- The part joins the two arms of a lift frame and holds the bushes on which the frame swings.
- Datum: the middle of the table's width. Uprights stand on both sides, their inner faces 145 mm from it, and carry a fixed 20 mm axle.
- Bushes: one at each end, with a body 36.58 mm across and 25 mm long and a flange 42 mm across and 3 mm thick. They need a press fit, and some end play between the uprights.
- Arms: box tubes 60 mm high and 30 mm wide, centred 105 mm from the datum. Their holes will be cut to suit this part, which is fixed in them for good.
- Load: up to 5.4 kN at each end, square to the axle. Both arms must swing as one.
- Yearly need: 1,200.

A round tube through both arms does both jobs: it ties them together and houses the bushes. 42 x 3 mm tube suits the bush. Its 36 mm bore needs only 0.25 mm taken off all round to make a 36.5 mm seat, and its outside matches the flange. In a 60 mm arm it leaves about 9 mm above and below.

The length is 282.4 mm. With two 3 mm flanges that leaves 0.8 mm at each upright.

The load acts about 24 mm outside the arm's middle: 5.4 kN x 24 mm = 130 Nm, or about 39 MPa. Plain S235 is enough, and it welds well.

The arms are welded on right over the inner ends of the seats, and that heat pulls the bore out of round. So the seats are bored to 36.5 H8 (+0.04/0 mm) after welding, in a jig that keeps both in line; a drill can cut oversize by more than the 0.08 mm that grips the bush. They are 26 mm deep, 1 mm more than the bush, so that its flange seats first. They stay free of paint.

The model, in CadQuery:

```python
"""Pivot tube."""

import cadquery as cq

RAIL_TUBE = (30, 60, 2, 4)
RAIL_Y = 160
RAIL_IN = RAIL_Y - RAIL_TUBE[0] / 2
PIVOT_D, PIVOT_WALL, PIVOT_HALF = 42, 3, RAIL_IN - 3.8
BUSH_D = 36.5
BUSH_L = 25


result = (
    cq.Workplane("YZ")
    .circle(PIVOT_D / 2)
    .circle(PIVOT_D / 2 - PIVOT_WALL)
    .extrude(PIVOT_HALF, both=True)
    .faces(">X")
    .workplane()
    .hole(BUSH_D, BUSH_L + 1)
    .faces("<X")
    .workplane()
    .hole(BUSH_D, BUSH_L + 1)
)
```
